- The raised outer face of a kiosk's front door. It holds a glass pane and frames a touchscreen.
- Datum: the pane's centre, seen from the front.
- Pane: 608 x 852 x 5 mm, pressed on foam tape from both sides. At least 6 mm of its edge must be covered.
- Screen: centre 68 mm left and 619 mm up. Its 476 x 268 mm glass stands 1.5 mm proud of a 520 x 315 mm flange and should end flush with the panel.
- Eight threaded bosses join its back, 312 mm left and right, at heights -443, -23, 397 and 789 mm. A rim 13.5 mm deep is welded to its back along the outer edge.
- It should hide the door's free edge, which stands 326 mm left and runs from 498 mm down to 803 mm up, and the 2 mm gap beyond.
- Room: other trim begins 347 mm left and right, and 805 mm up.
- Customers touch it. Indoors, wiped daily. 300 a year.

The screen sets the thickness. Its glass stands 1.5 mm above its flange, so a 1.5 mm sheet ends flush with it and leaves no ledge for dirt. DC01 steel takes the welded bosses and the paint, and the sheet is one flat laser blank, with a single bar welded on.

The sheet is 690 x 1,301 mm, with its middle 152.5 mm above the pane's centre. At the left it reaches 345 mm, past the gap at the door's edge and 2 mm short of the next trim. It runs from 498 mm below the pane's centre to 803 mm above it, as far as the door's edge does: a sheet of 1,262 mm, from 461 mm below to 801 mm above, would leave 37 mm of that edge in sight at the bottom and 2 mm at the top. The top stops 2 mm below the trim there. Corners are rounded to 17 mm, since people brush against them; a larger radius would bare the ends of the gap. The rim's designer is asked to follow this outline, 690 x 1,301 mm with 17 mm corners.

The pane's opening is 592 x 836 mm and laps the glass by 8 mm all round, enough for the tape to press on. The screen's opening is 477 x 269 mm, with 0.5 mm round the glass, and covers the flange by more than 20 mm. A web of 66.5 mm remains between the two openings, and alone it would be too slack to stay flush with the screen. Even a soft tape, at 0.01 N/mm2 on its 8 mm lap, pushes on the web's 477 mm with 38 N, which would bow it out by 2.7 mm with both ends held fast, less what the tape slackens. So a 10 x 10 mm steel bar, 640 mm long, is stitch-welded across its back 444 mm above the pane's centre. It lies 13 mm above the pane and 12.5 mm below the screen's flange, and is 3.5 mm shallower than the rim. Bar and web together are over 130 times as stiff as the web. Even with the bar's ends free to turn, on the 624 mm between the bosses' rows, the 47 N from the tape along the opening's whole 592 mm bows them by only 0.3 mm. A firmer tape would bow them more, in proportion, so a soft one is asked for.

CAD program (build123d, mm):

```python
"""Door panel. It laps over the pane and the screen's flange, and is screwed on from inside.
Its origin is on its back, 170 mm above the pane's centre; y points up and z to the front."""

from build123d import *

SKIN = 1.5
BEZEL_X = -145
BEZEL_Z = 913
BEZEL_W = 690
BEZEL_H = 1301  # as high as the door's free edge
BEZEL_R = 17
BEZEL_DROP = 17.5  # from the origin down to the sheet's middle
BORDER_Z = 743
PANE_W = 608
PANE_H = 852
PANE_LAP = 8
SCREEN_X = -213
SCREEN_Z = 1362
SCREEN_W = 476
SCREEN_H = 268
BAR = (640, 10, 10)  # it stiffens the web between pane and screen
BAR_Z = 1187


def plate(shape, t, *cuts):
    """A flat piece on z = 0: its outline less its holes and cut-outs."""
    with BuildPart() as part:
        with BuildSketch():
            add(shape)
            for cut in cuts:
                add(cut, mode=Mode.SUBTRACT)
        extrude(amount=t)
    return part.part


sheet = plate(Pos(0, -BEZEL_DROP) * RectangleRounded(BEZEL_W, BEZEL_H, BEZEL_R), SKIN, Pos(0, BORDER_Z - BEZEL_Z) * Rectangle(PANE_W - 2 * PANE_LAP, PANE_H - 2 * PANE_LAP),
             Pos(SCREEN_X - BEZEL_X, SCREEN_Z - BEZEL_Z) * Rectangle(SCREEN_W + 1, SCREEN_H + 1))

with BuildPart() as panel:
    add(sheet)
    with Locations((0, BAR_Z - BEZEL_Z, 0)):
        Box(*BAR, align=(Align.CENTER, Align.CENTER, Align.MAX))  # welded to the back

result = panel.part
```
